This compound gear links two others in a servo, and has to turn on a pin that stands on top of a hollow tower. Heights are above the gearbox floor, in mm.

1. Tower: 9.4 across to 5.3, then 5.8 across to 12.2. From its top a 2 mm hardened pin rises into a bush at 21.05.
2. Input: 12-tooth pinion, module 0.5, 20°, 7 over the tips, 15 away, from 1.85 to 6.1. Reduction 4:1.
3. Output: 41-tooth wheel, module 0.6, 25°, 24.9 over the tips, 15 away on the same side, from 14.45 to 20.75. Reduction 4.1:1.
4. On that second axis, a wheel 24.8 across lies below 1.85, and a pinion 13.5 across spans 6.55 to 14.45.
5. Stall: 0.3 N m through the gear, about 102 N at the output mesh. Both directions, greased.
6. 20,000 a year.

The input mesh lies beside the tower and the output mesh above it, so the gear takes the shape of a bell: wheel at the mouth, pinion on the crown.

The reductions give 48 and 10 teeth. The wheel's face is 3.5 mm, which leaves 0.6 mm to the neighbours below and above. The bell is 13.2 mm across with a wall of about 1.6 mm; it clears the tower by 0.4 mm and the neighbouring pinion by 1.65 mm.

The 102 N fall on small teeth of module 0.6. I estimate 83 MPa at their roots, too much for acetal at about 65 but not for moist PA6-GF30 at about 110. Full-round roots keep the notch mild.

The bore runs only through crown and pinion, 8.65 mm long, and is reamed to 2.03 mm. The crown rests on the tower's top. Under the wheel a recess leaves a 1.6 mm web, close to the bell's wall, so the moulding cools evenly.

The part in CadQuery (millimetres):

```python
"""Second gear. A bell over the tower, with the wheel at its mouth and the pinion on its crown.

z = 0 is the wheel's underside, 2.45 above the gearbox floor; both mates lie toward +y.
"""

import math
import cadquery as cq

ROOT_R = 0.4
Z_DECK = 33.1
LEAD_IN = 0.3
# module, teeth, pressure angle, centres, shift, tip_d, clearance, thinning
# pairs are (pinion, wheel); twice the thinning is the backlash
STAGES = [
    (0.4, (10, 61), 20, 14.2, 0.45, (5, 24.8), 0.12, 0.06),
    (0.5, (12, 48), 20, 15, 0.35, (7, 24.7), 0.1, 0.05),
    (0.6, (10, 41), 25, 15, 0.15, (7.1, 24.9), 0.12, 0.03),
    (1, (12, 25), 25, 18, 0, (13.5, 25.7), 0.2, 0.03),
]
END_PLAY = 0.15
BORE_PLAY = 0.03
WHEEL_GAP = 0.6
GEAR1_FACE, GEAR2_FACE, GEAR3_FACE, OUTPUT_FACE = 1.5, 3.5, 6.3, 7.3
Z_GEAR1 = Z_DECK + 0.35
Z_GEAR2 = Z_GEAR1 + GEAR1_FACE + WHEEL_GAP
Z_OUTPUT = Z_GEAR2 + GEAR2_FACE + WHEEL_GAP
Z_GEAR3_WHEEL = Z_OUTPUT + OUTPUT_FACE + WHEEL_GAP
GEAR2_H = Z_GEAR3_WHEEL + GEAR3_FACE + END_PLAY - Z_GEAR2
BELL_D, BELL_WALL = 13.2, 1.6
BELL_DEPTH = Z_GEAR3_WHEEL - WHEEL_GAP - BELL_WALL - Z_GEAR2
WHEEL_RIM_D = 20
END_PIN_D = 2


def polar(radius, angle):
    return radius * math.cos(math.radians(angle)), radius * math.sin(math.radians(angle))


def involute(angle):
    return math.tan(angle) - angle


def gear_outline(stage, wheel, toward, z=0.0):
    """Involute teeth with one round arc at each root. A pinion turns a tooth, a wheel a gap, to its mate in the direction toward."""
    module, teeth, pressure_angle, centres, pinion_shift, tip_d, clearance, thinning = stage
    count, pressure = teeth[wheel], math.radians(pressure_angle)
    working = math.acos(module * sum(teeth) / 2 * math.cos(pressure) / centres)
    both_shifts = (involute(working) - involute(pressure)) * sum(teeth) / (2 * math.tan(pressure))
    shift = both_shifts - pinion_shift if wheel else pinion_shift
    base_r, tip_r = module * count / 2 * math.cos(pressure), tip_d[wheel] / 2
    root_r = centres - tip_d[not wheel] / 2 - clearance
    step, base_half = 360 / count, (math.pi / 2 + 2 * shift * math.tan(pressure) - thinning / module) / count + involute(pressure)

    def unwound(radius):
        """The length of the string that draws the involute, at a radius."""
        return math.sqrt(max(radius ** 2 - base_r ** 2, 0))

    def flank(string, middle, side):
        return polar(math.hypot(base_r, string), middle + side * math.degrees(base_half - involute(math.atan(string / base_r))))

    # The root's arc touches both flanks of its gap.
    round_r = 0.0
    for _ in range(20):
        round_r = (round_r + base_r * (math.pi / count - base_half + involute(math.atan(unwound(root_r + round_r) / base_r)))) / 2
    foot = max(unwound(root_r + round_r) - round_r, 0)
    strings = [math.sqrt(foot ** 2 + (unwound(tip_r) ** 2 - foot ** 2) * k / 4) for k in range(5)]
    outline = cq.Workplane("XY", origin=(0, 0, z)).moveTo(*flank(foot, toward + 0.5 * wheel * step, -1))
    for k in range(count):
        middle = toward + (k + 0.5 * wheel) * step
        rising = [flank(string, middle, -1) for string in strings]
        falling = [flank(string, middle, 1) for string in reversed(strings)]
        outline = (
            outline.spline(rising[1:], includeCurrent=True)
            .lineTo(*falling[0])
            .spline(falling[1:], includeCurrent=True)
            .threePointArc(polar(root_r, middle + step / 2), flank(foot, middle + step, -1))
        )
    return outline.close()


def pin_bore(pin_d, length):
    """A gear's running bore from z = 0 up, chamfered at both ends."""
    r = (pin_d + BORE_PLAY) / 2
    return (
        cq.Workplane("XZ")
        .polyline([
            (0, 0),
            (r + LEAD_IN, 0),
            (r, LEAD_IN),
            (r, length - LEAD_IN),
            (r + LEAD_IN, length),
            (0, length),
        ])
        .close()
        .revolve(360, (0, 0, 0), (0, 1, 0))
    )


crown = BELL_DEPTH + BELL_WALL
recess = cq.Workplane("XY").circle(WHEEL_RIM_D / 2).circle(BELL_D / 2).extrude(GEAR2_FACE - BELL_WALL)
bell = cq.Solid.makeCone(BELL_D / 2, BELL_D / 2 - 0.2, crown - GEAR2_FACE, pnt=cq.Vector(0, 0, GEAR2_FACE))
hollow = cq.Solid.makeCone(BELL_D / 2 - BELL_WALL + 0.1, BELL_D / 2 - BELL_WALL - 0.2, BELL_DEPTH)

gear = (
    gear_outline(STAGES[1], True, 90)
    .extrude(GEAR2_FACE)
    .cut(recess)
    .union(cq.Workplane(obj=bell))
    .faces(">Z").edges().fillet(1)
    .cut(cq.Workplane(obj=hollow))
)
gear = (
    gear.edges("%CIRCLE")
    .filter(lambda e: e.IsClosed() and 0.1 < e.Center().z < BELL_DEPTH + 0.1)
    .fillet(ROOT_R)
    .union(gear_outline(STAGES[2], False, 90, crown).extrude(GEAR2_H - crown))
    .cut(pin_bore(END_PIN_D, GEAR2_H - BELL_DEPTH).translate((0, 0, BELL_DEPTH)))
)

result = gear
```
